A gripper's top plate sits on four boom clamps, and a carriage that slides along the booms has to pass beneath the plate. Design the piece that goes between each clamp and the plate. The clamp's top face is 50 × 76 mm. From its centre, with the first figure along the 50 mm side, it has M8 threads at (±15, ±22.5) and 6 mm dowels at (0, ±22.5). Screws and dowels come through from the plate. The carriage rises 8 mm above the clamp's top face and needs at least 4 mm of air. The joint carries the gripper and a 45 kg bag, mostly as pull in the screws. 400 are needed a year, for dry indoor use.

The carriage sets the thickness: 8 mm of rise plus 4 mm of air is 12 mm. I take 12.7 mm, which leaves 4.7 mm. The outline repeats the clamp's 50 × 76 mm top, so the whole face bears and no edge stands out.

It is a plain block of 6061-T6, milled and anodised. The four screw holes are 9 mm, clearance for M8. The dowels locate the plate directly on the clamp, so this piece needs no fit of its own: its two dowel holes are drilled to 6.6 mm, and there is nothing to ream. The pattern is symmetrical both ways, so the block can't be fitted wrongly.

CAD program (build123d, mm):

```python
"""Clamp spacer."""

import math
from functools import cache
from build123d import *

CLEARANCE = {4: 4.5, 5: 5.5, 6: 6.6, 8: 9, 10: 11}
DRILL_POINT = 140
CLAMP_L = 50
CLAMP_W = 76
FOOT_X = 15
FOOT_Y = 22.5
SPACER_T = 12.7
FOOT_HOLES = [(x * FOOT_X, y * FOOT_Y) for x in (-1, 1) for y in (-1, 1)]
FOOT_DOWELS = [(0, y * FOOT_Y) for y in (-1, 1)]
UP = (0, 0, 1)
ON_FLOOR = (Align.CENTER, Align.CENTER, Align.MIN)


def facing(way, point):
    """A place at point whose z points along way."""
    return Plane(origin=point, z_dir=way).location


def at_z(z, points):
    return [(x, y, z) for x, y in points]


@cache
def turned(*profile):
    """A solid of revolution about Z from (diameter, z) corners."""
    with BuildPart(mode=Mode.PRIVATE) as part:
        with BuildSketch(Plane.XZ):
            with BuildLine():
                Polyline([(d / 2, z) for d, z in profile], close=True)
            make_face()
        revolve(axis=Axis.Z)
    return part.part


def point_depth(d):
    return d / 2 / math.tan(math.radians(DRILL_POINT / 2))


def drilled(d, depth, through=False):
    return turned((0, 0), (d, 0), (d, -depth), (0, -depth - (0 if through else point_depth(d))))


def holes(form, way, points):
    """Cuts form into the open part at each point, from the face that looks along way."""
    with Locations(*[facing(way, p) for p in points]):
        add(form, mode=Mode.SUBTRACT)


with BuildPart() as spacer:
    Box(CLAMP_L, CLAMP_W, SPACER_T, align=ON_FLOOR)
    holes(drilled(CLEARANCE[8], SPACER_T, True), UP, at_z(SPACER_T, FOOT_HOLES))
    holes(drilled(CLEARANCE[6], SPACER_T, True), UP, at_z(SPACER_T, FOOT_DOWELS))

result = spacer.part
```
